We hoist a 2,300 kg underwater vehicle on a two-leg sling, and this eye takes the aft leg. At a dynamic factor of 2 the leg pulls 28.8 kN, leaning 22° toward the bow.

Positions are from the stern (x) and the keel line (z), all on the centre plane. The eye is welded to two foot plates, 260 mm long and 150 mm wide, centred on x 1720 and 2040, with their tops at z 1132. Between them a frame of 19 mm plate at x 1880 rises to z 1158 and must not be touched. The deck skin lies at z 1170 and has a slot 23 mm wide from x 1613 to 2322.

The shackle has a 22 mm pin, a 31 mm jaw and 71 mm of inside length, of which the rope's thimble needs 22. Under load its pin should sit near x 1890, z 1307, or the vehicle hangs off level. Hands and lines will rub on the eye. Three a year.

The pull lies in the plane of the eye, so one upright plate does the job: 19.05 mm 6061-T6, laser-cut, which passes the 23 mm skin slot and the shackle's jaw. It is painted after welding.

The plate bridges the frame with a notch 30 mm wide that clears it by 10 mm above. This is the section to check. The vertical 26.7 kN midway between feet 320 mm apart gives 2.1 kN m. The horizontal 10.8 kN acts 175 mm above the feet and, shared equally by them, adds 0.5 kN m and a direct pull of 5.4 kN. The 103 mm of plate between notch and slot then sees 80 MPa. Beside a weld, 6061 is good for about 110.

The shackle sits in a slot of 120 × 48 mm. The leaning leg draws the pin to its fore end, which sets the hang point. The 28 mm of metal above sees 27 MPa in shear, and leaves room in the shackle for the thimble. A second, equal slot lies 190 mm further forward. Outer corners have a 60 mm radius and all cut edges a 0.5 mm chamfer, for the sake of hands and ropes.

The model, in build123d:

```python
"""Lifting eye."""

from functools import cache
from build123d import *

POD_R = 210
UPPER_Z = 960
HEIGHT = UPPER_Z + POD_R
WALL = 6
SLIDE = (-2, 6)
PAD = 6
STAND_OFF = WALL + PAD
PLATE = 19.05
EDGE_BREAK = 0.5  # on the cut edges, which hands and lines meet
AFT_FRAME = 1880
RAIL = 45
KEEL_TOP = STAND_OFF + RAIL
DECK_UNDER = HEIGHT - KEEL_TOP
LIFT_BEAMS_X = (1720, 2040)
FOOT_L = 260
FOOT_TOP = DECK_UNDER + PLATE
LIFT_X, LIFT_SHOULDER, LIFT_TOP_X, LIFT_TOP = (1625, 2310), 1245, (1775, 2110), 1347
LIFT_UNDER, LIFT_NOTCH = 1162, 30  # it bridges the aft frame
LIFT_HOLES_X, LIFT_HOLE_Z, LIFT_SLOT = (1850, 2040), 1295, (120, 48)
UNF = 15.875
PITCH = {4: 0.7, 5: 0.8, 6: 1, 8: 1.25, 10: 1.5, 12: 1.75, UNF: 1.411, 16: 2}
CLEARANCE = {4: 4.5, 5: 5.5, 6: 6.6, 8: 9, 10: 11, 12: 13.5}
SUNK_HEAD = 2.24  # ISO 10642
X = Vector(1, 0, 0)


def drill_size(h):
    return round(h.size - PITCH[h.size], 1) if h.kind == "tap" else CLEARANCE[h.size] if h.kind in ("clear", "sunk") else h.size


def drill_depth(h):
    return h.depth + (2.5 * PITCH[h.size] if h.kind == "tap" else 2 if h.kind in ("clear", "sunk") else 0)


def slot_plane(h):
    return Plane(h.at, x_dir=(X - h.along * h.along.X) * h.slide, z_dir=h.along)


@cache
def sunk_slot(size, depth):
    r, mouth = CLEARANCE[size] / 2, SUNK_HEAD * size / 2
    with BuildPart() as slot:
        for half, z in ((mouth + 1, -1), (r, mouth - r), (r, depth + 3)):
            with BuildSketch(Plane((sum(SLIDE) / 2, 0, z))):
                SlotCenterToCenter(SLIDE[1] - SLIDE[0], 2 * half)
        loft(ruled=True)
    return slot.solid()


def drill(holes, free_form=False):
    """Cuts the holes in the part that is being built. A free-form skin is cut by splines."""
    cutters = [slot_plane(h) * sunk_slot(h.size, h.depth) for h in holes if h.slide]
    for h in (h for h in holes if not h.slide):
        r, deep, mouth = drill_size(h) / 2, drill_depth(h), SUNK_HEAD * h.size / 2
        side = {"tap": [(h.size / 2, -2), (h.size / 2, h.depth), (r, h.depth)], "sunk": [(mouth + 1, -1), (r, mouth - r)]}.get(h.kind, [(r, -2)])
        section = Face(Wire.make_polygon([(p, 0, q) for p, q in [(0, side[0][1]), *side, (r, deep), (0, deep + 0.6 * r)]]))
        cutters.append(Plane(h.at, z_dir=h.along) * Solid.revolve(section, 360, Axis.Z))
    add([c.transform_geometry(Matrix()) for c in cutters] if free_form else cutters, mode=Mode.SUBTRACT)


def span(u, v, radius=0, mode=Mode.ADD):
    """A rectangle between those limits in the sketch that is being drawn."""
    with Locations(((u[0] + u[1]) / 2, (v[0] + v[1]) / 2)):
        size = abs(u[1] - u[0]), abs(v[1] - v[0])
        RectangleRounded(*size, radius, mode=mode) if radius else Rectangle(*size, mode=mode)


def lifting_eye_outline():
    with BuildSketch() as outline:
        (aft, fore), toe = LIFT_X, LIFT_BEAMS_X[1] + FOOT_L / 2 - 15
        Polygon((aft, FOOT_TOP), (toe, FOOT_TOP), (toe, LIFT_UNDER), (fore, LIFT_UNDER), (fore, LIFT_SHOULDER),
                (LIFT_TOP_X[1], LIFT_TOP), (LIFT_TOP_X[0], LIFT_TOP), (aft, LIFT_SHOULDER), align=None)
        fillet(outline.vertices().filter_by_position(Axis.Y, HEIGHT, 2 * HEIGHT), 60)
        span((AFT_FRAME - LIFT_NOTCH / 2, AFT_FRAME + LIFT_NOTCH / 2), (DECK_UNDER, LIFT_UNDER + 6), 10, mode=Mode.SUBTRACT)
        with Locations([(x, LIFT_HOLE_Z) for x in LIFT_HOLES_X]):
            SlotOverall(*LIFT_SLOT, mode=Mode.SUBTRACT)
    return outline.sketch


outline = lifting_eye_outline()
holes = []
plane = Plane.XZ
thickness = PLATE
broken = True

with BuildPart() as part:
    extrude(plane * outline, amount=thickness / 2, dir=plane.z_dir, both=True)
    if broken:
        chamfer(part.faces().filter_by(plane).edges(), EDGE_BREAK)
    if holes:
        drill(holes)

result = part.part
```
